Design the centre of the side brush that flicks dirt from a robot vacuum's edge into its path. Heights are from the floor, on the brush's vertical axis. Above it, a gearmotor's output is a hexagon 7 mm across flats, from 13 to 18.7 mm, with an M2.5 thread in its end; the motor's casing begins at 20 mm. Round it goes a soft TPU ring with the sweeping arms, 26 mm inside and 30 outside, between 12 and 16.4 mm. The owner changes the brush with a screwdriver. It turns at 200 rpm and must pass 0.1 N m when the brush is caught. It slides over thresholds and cable edges at times. 300,000 a year.

TPU bonds to ABS when moulded over it, so the hub is an injection-moulded ABS cup with a plain 26 mm rim. It needs no keys: 0.1 N m at 13 mm radius is 7.7 N, spread over about 360 mm² of bond. The mould parts at the rim, where the ring later hides the gate.

A hexagon socket 7.25 mm across at its mouth slides over the output and carries the torque. One M2.5 screw from below only holds the hub up. Its head is 2.1 mm high. In a pocket 1.5 mm deep it would stand 0.6 mm below the dome, where sills would rub the cross recess that the owner's screwdriver needs. So the pocket is 2.2 mm deep, and the head lies 0.1 mm inside, on a web of 1.3 mm that is backed by the output's end.

The space between socket and rim is hollow. That leaves walls of about 1.4 mm at the hexagon's corners and 1.7 at the rim, and no thick lump to sink.

The underside is a shallow dome whose lowest face is 9.5 mm above the floor. The screw's head ends higher, at 9.6 mm, so edges meet the dome first and slide off it. The top ends at 18.5 mm, 1.5 below the motor.

The model, in FreeCAD:

```python
"""Brush hub."""

import math
import FreeCAD as App
import Part
from FreeCAD import Vector

DRAFT = 0.6
CORNER_R = 0.8  # inside corners between walls
BRUSH_HUB_R = 15
BRUSH_HEX = 7


def hexagon(across, z):
    r = across / 2 / math.cos(math.pi / 6)
    points = [Vector(r * math.cos(i * math.pi / 3), r * math.sin(i * math.pi / 3), z) for i in range(6)]
    return Part.makePolygon(points + points[:1])


def turned(profile):
    """Revolves a profile of (radius, height) or (radius, height, corner radius) about the Z axis."""
    points = [Vector(p[0], 0, p[1]) for p in profile]
    starts, ends, arcs = [], [], []
    for i, p in enumerate(points):
        r = profile[i][2] if len(profile[i]) > 2 else 0
        if not r:
            starts.append(p)
            ends.append(p)
            arcs.append(None)
            continue
        u = (points[i - 1] - p).normalize()
        v = (points[(i + 1) % len(points)] - p).normalize()
        half = u.getAngle(v) / 2
        start = p + u * (r / math.tan(half))
        end = p + v * (r / math.tan(half))
        middle = p + (u + v).normalize() * (r / math.sin(half) - r)
        starts.append(start)
        ends.append(end)
        arcs.append(Part.Arc(start, middle, end).toShape())

    edges = []
    for i in range(len(points)):
        if arcs[i]:
            edges.append(arcs[i])
        edges.append(Part.LineSegment(ends[i], starts[(i + 1) % len(points)]).toShape())
    return Part.Face(Part.Wire(edges)).revolve(Vector(0, 0, 0), Vector(0, 0, 1), 360)


slope = math.tan(math.radians(DRAFT))
across = BRUSH_HEX + 0.15

hub = turned([
    (0, 9.5),
    (8, 9.5, 5),
    (BRUSH_HUB_R - 2, 11.7),
    (BRUSH_HUB_R - 2, 12.4),
    (BRUSH_HUB_R - 2.1, 18.5),
    (BRUSH_HUB_R - 3.8, 18.5),
    (BRUSH_HUB_R - 4, 13, 2 * CORNER_R),
    (7.4, 11.5),
    (5.8, 11.5, CORNER_R),
    (5.6, 18.5),
    (0, 18.5),
])

# the hexagon narrows downward by the draft angle
socket = Part.makeLoft([
    hexagon(across + 0.1 - 2 * (18.5 - 13) * slope, 13),
    hexagon(across + 0.1, 18.5),
], True, True)
hub = hub.cut(socket)

# sinks the screw's head, which is 2.1 high
head = Part.makeCone(5.6 / 2, 5.6 / 2 - (11.7 - 9.5) * slope, 11.7 - 9.5, Vector(0, 0, 9.5))
hub = hub.cut(head)
hub = hub.cut(Part.makeCylinder(2.8 / 2, 13 - 9.5, Vector(0, 0, 9.5)))

result = hub.removeSplitter()
Part.show(result)
```
